This is the housing over a mower's blades, and it also carries the engine, generator and lift brackets, 48 kg in all. From the crankshaft axis and the top face: the engine has a 50 mm spigot, 8 mm deep, and three M8 bolts on a 203 mm circle, one of them straight ahead; the generator has two M10 bolts 80 mm to each side, 242 mm behind, and must slide 23 mm forward and 13 mm back; the blades sweep 550 mm, with their underside 102.5 mm down. Lift brackets stand on top 106 mm ahead and 210 mm behind, 271 to 277 mm out, a separate baffle closes the chamber 335 mm behind, and fixed frame parts begin 295 mm out. Separate ribs 50 mm deep are welded under the top to stiffen it, 104 mm to each side and 118 mm ahead. A belt guard hangs below on four M6 studs, pressed in flush with the top face, 30 mm to each side, 67 mm ahead and 313 mm behind. A generator cover stands on top on four M6 bolts, 157 mm to each side, 176 and 302 mm behind. The housing must hold back stones, ride over stumps and carry a 570 mm wide rubber flap at front and rear; 600 a year.

Between the 550 mm blade circle and frame parts 590 mm apart, a width of 580 mm leaves 12 mm inside and 5 mm outside. Skirts 110 mm deep end 7.5 mm below the blades, so stones meet steel.

At 600 a year I choose 3 mm S235, laser cut, folded and welded at the corners, then powder coated with the clamping faces masked. A deep-drawn shell would need a large tool.

The front wall is turned under at about 45 degrees, and the skirts' ends slope too, so a stump pushes the deck up instead of catching an edge. That holds only going forward: in reverse a stump meets the upright baffle, so the deck must be raised first. At the rear the top folds down 30 mm and then into a sloping lip. Front wall and lip each have four holes for a flap.

A 52 mm hole clears the engine's spigot. The generator's two bolts run in 11 mm slots with 36 mm of travel, and a 30 mm slot between them passes its shaft. The top is 740 mm long and reaches 70 mm past the baffle.

The part in FreeCAD (millimetres):

```python
"""Deck. The crankshaft axis is the z axis, the front is -x, and the top face lies at z = 238."""

from math import copysign, cos, radians, sin, tan
import FreeCAD as App
import Part
from FreeCAD import Vector

DECK_T = 3
DECK_Z, DECK_FRONT, DECK_REAR, DECK_HALF, SKIRT_Z = 238, -335, 405, 290, 128
LIP_Z, LIP_SLOPE, LIP, FRONT_FLAP_Z = 208, 25, 36, 198
RAMP, CORNER_GAP, BAFFLE_X = 35, 0.5, 335  # front wall, skirts and baffle close the housing to 7.5 below the blades
FLAP_BOLTS = (-255, -85, 85, 255)
ENGINE_BOLTS = [(101.5 * cos(radians(a)), 101.5 * sin(radians(a))) for a in (60, 180, 300)]  # 203 bolt circle
GENERATOR_X, GENERATOR_BOLTS, GENERATOR_SLOT = 242, (-80, 80), (-23, 13)  # forward to fit the belt, back to take it up
GUARD_X = (-50, 296)
GUARD_STUDS = [(x, y) for x in (GUARD_X[0] - 17, GUARD_X[1] + 17) for y in (-30, 30)]
COVER_X = (156, 322)
COVER_HALF = 140
COVER_BOLTS = [(x, s * (COVER_HALF + 17)) for x in (COVER_X[0] + 20, COVER_X[1] - 20) for s in (-1, 1)]
SIDES = (-1, 1)


def sloped(start, slope, along, below=0):
    """The place so far along a line that rises by slope from start, and so far below it."""
    c, s = cos(radians(slope)), sin(radians(slope))
    return start[0] + along * c + below * s, start[1] + along * s - below * c


lip_seat_x, lip_seat_z = sloped((DECK_REAR - DECK_T / 2, LIP_Z), LIP_SLOPE - 90, 20, -DECK_T / 2)
FLAP_SEATS = [  # x, z and the direction out of the sheet
    (DECK_FRONT, FRONT_FLAP_Z, Vector(-1, 0, 0)),
    (lip_seat_x, lip_seat_z, Vector(cos(radians(LIP_SLOPE)), 0, sin(radians(LIP_SLOPE)))),
]


def outline(*corners):
    """A polygon of corners (x, y) or (x, y, radius)."""
    points = [Vector(c[0], c[1], 0) for c in corners]
    stops = []
    for i, (corner, point) in enumerate(zip(corners, points)):
        if len(corner) == 2:
            stops.append((point,))
            continue
        r = corner[2]
        back = (points[i - 1] - point).normalize()
        ahead = (points[(i + 1) % len(points)] - point).normalize()
        half = back.getAngle(ahead) / 2
        middle = point + (back + ahead).normalize() * (r / sin(half) - r)
        stops.append((point + back * (r / tan(half)), middle, point + ahead * (r / tan(half))))
    edges = []
    for stop, following in zip(stops, stops[1:] + stops[:1]):
        if len(stop) == 3:
            edges.append(Part.Arc(*stop).toShape())
        edges.append(Part.LineSegment(stop[-1], following[0]).toShape())
    return Part.Face(Part.Wire(edges))


def bent(t, *middle):
    """The section of a sheet, from the corners of its middle line; the inside radius is t."""
    points = [Vector(x, y, 0) for x, y in middle]
    directions = [(b - a).normalize() for a, b in zip(points, points[1:])]
    normals = [Vector(-d.y, d.x, 0) for d in directions]
    left, right = [], []
    for point, a, b, r in zip(points, normals[:1] + normals, normals + normals[-1:], [0, *[1.5 * t] * (len(points) - 2), 0]):
        mitre, shrink = (a + b) * (t / 2 / (1 + a.dot(b))), copysign(t / 2, a.cross(b).z)
        for face, s in ((left, 1), (right, -1)):
            corner = point + mitre * s
            face.append((corner.x, corner.y, *([r - s * shrink] if r else [])))
    return outline(*left, *reversed(right))


def across(section, y, half):
    """A section in x and z, extruded by half to both sides of y."""
    upright = section.rotated(Vector(0, 0, 0), Vector(1, 0, 0), 90)
    return upright.translated(Vector(0, y - half, 0)).extrude(Vector(0, 2 * half, 0))


def hole(x, y, r):
    """A round hole through the deck."""
    return Part.makeCylinder(r, DECK_T, Vector(x, y, DECK_Z - DECK_T))


def slot(x, y, length, width):
    """A slot along x through the deck."""
    r, z = width / 2, DECK_Z - DECK_T
    d = length / 2 - r
    a, b = Vector(x - d, y - r, z), Vector(x + d, y - r, z)
    c, e = Vector(x + d, y + r, z), Vector(x - d, y + r, z)
    wire = Part.Wire([
        Part.LineSegment(a, b).toShape(),
        Part.Arc(b, Vector(x + d + r, y, z), c).toShape(),
        Part.LineSegment(c, e).toShape(),
        Part.Arc(e, Vector(x - d - r, y, z), a).toShape(),
    ])
    return Part.Face(wire).extrude(Vector(0, 0, DECK_T))


mid = DECK_T / 2
top, edge, front, lip, below_bends = DECK_Z - mid, DECK_HALF - mid, DECK_FRONT + mid, (DECK_REAR - mid, LIP_Z), DECK_Z - 3 * DECK_T

section = bent(DECK_T, (-edge, below_bends), (-edge, top), (edge, top), (edge, below_bends))
section.Placement = App.Placement(Vector(DECK_FRONT + 2 * DECK_T, 0, 0), App.Rotation(Vector(1, 1, 1), 120))  # x to y, y to z
part = section.extrude(Vector(DECK_REAR - DECK_FRONT - 4 * DECK_T, 0, 0))

# skirts, sloped at both ends
skirt = outline((DECK_FRONT, below_bends), (DECK_FRONT, SKIRT_Z + RAMP - 1), (DECK_FRONT + RAMP - 1, SKIRT_Z, 10),
                (BAFFLE_X + 10, SKIRT_Z, 10), (DECK_REAR, SKIRT_Z + RAMP, 10), (DECK_REAR, below_bends))
sheets = [across(skirt, s * edge, mid) for s in SIDES]

sheets.append(across(
    bent(DECK_T, (front, below_bends), (front, top), (lip[0], top), lip, sloped(lip, LIP_SLOPE - 90, LIP)),
    0, DECK_HALF - 2 * DECK_T,
))

# front wall, turned under as a ramp; its corners are welded to the skirts
sheets.append(across(
    bent(DECK_T, (front, below_bends), (front, SKIRT_Z + RAMP), (front + RAMP - 1, SKIRT_Z + 1)),
    0, DECK_HALF - DECK_T - CORNER_GAP,
))

part = part.multiFuse(sheets).removeSplitter()

slot_x, slot_travel = GENERATOR_X + sum(GENERATOR_SLOT) / 2, GENERATOR_SLOT[1] - GENERATOR_SLOT[0]
holes = [hole(0, 0, 26)]
holes += [hole(x, y, 4.5) for x, y in ENGINE_BOLTS]
holes.append(slot(slot_x, 0, slot_travel + 30, 30))
holes += [slot(slot_x, y, slot_travel + 11, 11) for y in GENERATOR_BOLTS]
holes += [hole(x, y, 3.3) for x, y in COVER_BOLTS]
holes += [hole(x, y, 3) for x, y in GUARD_STUDS]

for x, z, out in FLAP_SEATS:
    holes += [Part.makeCylinder(3.3, DECK_T, Vector(x, y, z), out * -1) for y in FLAP_BOLTS]

result = part.cut(holes)
Part.show(result)
```
